Five thin shields, one inside the next, keep the heat in a vacuum furnace's hot zone. This is the fourth from the heat; the first two are molybdenum. Depths are from the chamber's seal face, angles anticlockwise from the right.

- The shields cover depths 60 to 870 mm.
- Both neighbours are twelve-sided: the inner reaches a radius of 351.1 mm at its corners (seam at 5°), the outer starts at 351.9 mm on its flats (seam at 95°).
- Every 45° from 0°: 3.2 mm pins at 85 and 845; 25.4 mm nozzles at 295, 465 and 635.
- Every 45° from −22.5° to 202.5°: 6.35 mm rods at 210, 380, 550 and 720.
- Fixed in the cold wall: upright 32 mm sleeves at x = ±72, at the rods' depths; upright 19 mm posts at x = ±115, at the nozzles'; 8 mm thermocouples at 20°, 295 and 635 deep.
- At full heat it grows 2%, and the zone moves back 1.4% from depth 160 and rises 5.3 mm, as its outer skin grows on its rails.
- 12 a year.

Two molybdenum shields take the worst heat, so stainless steel serves here. The sheet is 0.38 mm thick, cut flat by laser with all its openings and then rolled.

I make it round because both neighbours are twelve-sided. With an inner radius of 351.34 mm it has 0.2 mm of play to the corners inside and to the flats outside. The shields so space each other and touch only along lines, where little heat crosses.

The seam isn't welded. It stays open by about 2 mm, at 50°, midway between the neighbours' seams, so heat finds no straight way out. The row of pins at 45° holds the sheet close beside it.

Growth decides the openings. The nozzles at 465 mm have round holes and locate the sheet; from there the others are drawn out lengthwise. A pin 380 mm away needs 380 × 0.02 = 7.6 mm each way, a slot 18.8 mm long. Openings for the parts in the cold wall are longer still, for the zone's movement. Those for the thermocouples are also 5 mm wider, downward, because the zone rises past them.

CAD program (CadQuery, mm):

```python
"""Fourth shield."""

import math
import cadquery as cq

GA14 = 1.9
PROBE_ANGLE, PROBE_DEPTHS = 20, (295, 635)
ZONE_FRONT, PLENUM_FRONT, ZONE_BACK = 60, 160, 870  # the zone is screwed to its rails at the second depth, and grows back from there
SHIELD_T = (0.76, 0.38, 0.38, 0.38, 0.38)  # two of molybdenum, three of stainless steel
DRUM_R = 364.7
PLENUM_R = 412.65
FACETS, FACET_BEND, LINING_PLAY = 12, 60, 0.2  # the lining's shields are faceted and round by turns, so that they touch along lines only
FACET_COS = math.cos(math.pi / FACETS)
SHIELD_R = [DRUM_R - GA14]  # inside each shield, across the flats of a faceted one, from the hot face to the drum
for k in reversed(range(len(SHIELD_T))):
    room = SHIELD_R[0] - LINING_PLAY - SHIELD_T[k]
    SHIELD_R = [round(room if k % 2 else (room - FACET_BEND) * FACET_COS + FACET_BEND, 2)] + SHIELD_R
HOT_R = SHIELD_R[0]
ZONE_RAIL_ANGLES = (235, 305)
BAND_DEPTHS, GAP_DEPTHS = (210, 380, 550, 720), (295, 465, 635)
SUPPORT_ANGLES = [-22.5 + 45 * k for k in range(6)]
ROW_ANGLES = [45 * k for k in range(8)]
PIN_DEPTHS = (85, 845)
GROWTH, DRUM_GROWTH, SKIN_GROWTH = (0.008, 0.008, 0.02, 0.02, 0.02), 0.014, 0.0105  # at full heat, in mm a mm: each shield, the drum at 780 C, the skin at 600 C; their holes are slots to suit
ZONE_RISE = PLENUM_R * SKIN_GROWTH / math.cos(math.radians(270 - ZONE_RAIL_ANGLES[0]))  # the hot zone's axis climbs so far as the skin grows on its rails
PROBE_SWAY = round(ZONE_RISE * math.cos(math.radians(PROBE_ANGLE)), 1)  # the share of it that runs across the thermocouples
PIN_HOLE, SLEEVE_HOLE, POST_HOLE, PROBE_HOLE = 3.6, 36, 25, 11
SEAM_ANGLE, SEAM_STAGGER, SEAM_GAP = 275, 45, 0.3  # degrees; the shields are open at a seam, and slide outward on their pins as they grow
NOZZLE_D = 25.4
SUPPORT_HOLE = 7
HEARTH_X = 115
TERMINAL_X = 72
SIDES = (-1, 1)


def sin(angle):
    return math.sin(math.radians(angle))


def cos(angle):
    return math.cos(math.radians(angle))


def radial(angle, radius, depth):
    """A place on a vessel, depth behind its face: z points outward, x along the axis."""
    return cq.Plane(
        origin=(radius * cos(angle), radius * sin(angle), -depth),
        xDir=(0, 0, 1),
        normal=(cos(angle), sin(angle), 0),
    )


def growth_slots(d, places, growth, drift=0, sway=0):
    """Holes drawn out along the axis, for a sheet's growth from its middle and for its drift past what stands in the cold wall; sway widens them downward."""
    slots = cq.Workplane()
    for place in places:
        depth = -place.origin.z
        play, shift = round(growth * abs(depth - GAP_DEPTHS[1]), 1), round(drift * (depth - PLENUM_FRONT), 1)
        slot = cq.Workplane(place).workplane(offset=4).center(shift / 2, sway / 2)
        if sway:
            slot = slot.rect(2 * play + shift, sway).offset2D(d / 2)
        elif play + shift:
            slot = slot.slot2D(d + 2 * play + shift, d)
        else:
            slot = slot.circle(d / 2)
        slots.add(slot.extrude(HOT_R - DRUM_R - 12))
    return slots


def upright_angle(x, radius):
    """Where something that stands upright at x passes a sheet of that radius."""
    return 270 + math.degrees(math.asin(x / radius))


def zone_openings(radius, growth=0, drift=DRUM_GROWTH):
    """The openings where terminals, hearth posts and thermocouples pass a sheet of that radius."""
    openings = cq.Workplane()
    for d, uprights in ((SLEEVE_HOLE, TERMINALS), (POST_HOLE, HEARTH_POSTS)):
        openings.add(growth_slots(d, [radial(upright_angle(x, radius), radius, y) for x, y in uprights], growth, drift))
    openings.add(growth_slots(PROBE_HOLE, [radial(PROBE_ANGLE, radius, y) for y in PROBE_DEPTHS], growth, drift, PROBE_SWAY))
    return openings


def round_sheet(radius, t, seam, gap=0):
    return (
        cq.Workplane("XZ")
        .moveTo(radius, -ZONE_BACK)
        .rect(t, ZONE_BACK - ZONE_FRONT, centered=False)
        .revolve(360 - gap, (0, 0, 0), (0, 1, 0))
        .rotate((0, 0, 0), (0, 0, 1), seam)
    )


TERMINALS = [(s * TERMINAL_X, y) for y in BAND_DEPTHS for s in SIDES]
HEARTH_POSTS = [(s * HEARTH_X, y) for s in SIDES for y in GAP_DEPTHS]
SHIELD_PINS = [radial(a, DRUM_R, y) for a in ROW_ANGLES for y in PIN_DEPTHS]
SUPPORTS = [radial(a, DRUM_R, y) for a in SUPPORT_ANGLES for y in BAND_DEPTHS]
NOZZLES = [radial(a, DRUM_R, y) for a in ROW_ANGLES for y in GAP_DEPTHS]
k = 3

shield = round_sheet(SHIELD_R[k], SHIELD_T[k], SEAM_ANGLE + k * SEAM_STAGGER, SEAM_GAP)
shield = shield.cut(zone_openings(SHIELD_R[k], GROWTH[k]))
for d, places in ((PIN_HOLE, SHIELD_PINS), (SUPPORT_HOLE, SUPPORTS), (NOZZLE_D + 0.6, NOZZLES)):
    shield = shield.cut(growth_slots(d, places, GROWTH[k]))

result = shield
```
